The main lever of a breaker mechanism is a weldment on a 25 mm shaft. This part is the core that joins its plates and sits on the shaft. Distances in mm along the shaft, from the mechanism's middle plane:

- Two lever cheeks, 5 thick: 9.7 to 14.7 on both sides.
- Damper arm, 10 thick: -23 to -33.
- Bearing housings: end faces at -37.5 and +68, which locate the lever endwise. Bearing middles at -49.5 and +80.
- Shaft: slid in last, and held by a 6 mm cross pin at +45.
- A gear turns 20.3 from the shaft's axis, between +24 and +38.

While closing, link and cam push the cheeks the same way, with 14.3 and 12 kN. On opening, the damper takes 55 J over its stroke of 18 mm, which is 3.1 kN on average, on an 80 mm arm. Life is 10,000 operations; 1,000 pieces a year.

Bending decides this hub. The cheeks bring in 26.3 kN. The far bearing takes 26.3 x 49.5 / 129.5 = 10 kN, and at the far cheek, 67.8 mm away, that makes 680 N m. The 25 mm shaft alone would see about 440 MPa. I therefore run the hub almost from bearing to bearing, so that it bends with the shaft. At 34 mm outside, its own surface sees about 180 MPa.

A thicker hub would crowd the gear; this one clears it by 3.3 mm. The damper's 245 N m, on average, twists the tube with about 45 MPa.

The length is 105.1 mm between housings 105.5 mm apart, which leaves 0.4 mm of end play.

S355 welds well and is strong enough. The hub is turned and drilled first. It is reamed to 25 mm and cross drilled only after the cheeks and arm are welded on, because the heat distorts the bore. The pin's hole, at +45 mm, lies where the bending has fallen to about half.

The model, in build123d:

```python
"""Main hub."""

import math
from build123d import *

def polar(radius, angle):
    return Vector(radius * math.cos(math.radians(angle)), radius * math.sin(math.radians(angle)))


END_PLAY = 0.2
EDGE = 0.5
PLATE_T, LEFT, RIGHT = 5, -47, 77.5  # the mechanism's side plates, which carry the bearing housings: thickness, and y of the inner faces; y is the distance from the middle plane
LEFT_OUT, RIGHT_OUT = LEFT - PLATE_T, RIGHT + PLATE_T
MAIN_BEARING_W = 20
MAIN_BOSS_L = 22
MAIN_PROUD = (MAIN_BEARING_W - PLATE_T) / 2
MAIN_BOSS_Y = (LEFT_OUT - MAIN_PROUD, RIGHT_OUT + MAIN_PROUD)
MAIN_HUB_Y = (MAIN_BOSS_Y[0] + MAIN_BOSS_L + END_PLAY, MAIN_BOSS_Y[1] - MAIN_BOSS_L - END_PLAY)
SHAFT_D = 25
HUB_D = 34
MAIN_PIN_Y = 45
CUT = Mode.SUBTRACT


def rounds(*steps, at=(0, 0), mode=Mode.ADD):
    """Diameters along z: (d, from, to)."""
    for d, z0, z1 in steps:
        with Locations((Vector(at).X, Vector(at).Y, (z0 + z1) / 2)):
            Cylinder(d / 2, abs(z1 - z0), mode=mode)


def journals(*steps, mode=Mode.ADD):
    """Diameters of a cross shaft: (d, from y, to y); its z runs along -y."""
    rounds(*[(d, -y0, -y1) for d, y0, y1 in steps], mode=mode)


def drill(d, way, depth, *places):
    for place in places:
        add(Solid.make_cylinder(d / 2, depth, Plane(origin=place, z_dir=way)), mode=CUT)


def cross_hole(d, z, angle=0, reach=20):
    drill(d, polar(1, angle), 2 * reach, polar(-reach, angle) + Vector(0, 0, z))


def lead_in(part, size, ends=(0, -1)):
    """Chamfers the outer rim at the ends of a turned piece."""
    levels = part.edges().filter_by(GeomType.CIRCLE).group_by(Axis.Z)
    chamfer([levels[k].sort_by(SortBy.RADIUS)[-1] for k in ends], size)


def rims(part, *circles):
    """The round edges (d, z) of a turned piece."""
    return [e for e in part.edges().filter_by(GeomType.CIRCLE) for d, z in circles if abs(2 * e.radius - d) < 0.15 and (e.arc_center - Vector(0, 0, z)).length < 0.01]


def bored(part, d, z0, z1, size=EDGE):
    """A bore along z with a lead-in at each mouth."""
    rounds((d, z0, z1), mode=CUT)
    chamfer(rims(part, (d, z0), (d, z1)), size)


with BuildPart() as hub:
    journals((HUB_D, *MAIN_HUB_Y))
    lead_in(hub, EDGE)
    bored(hub, SHAFT_D, -MAIN_HUB_Y[1], -MAIN_HUB_Y[0])
    cross_hole(6, -MAIN_PIN_Y)

result = hub.part
```
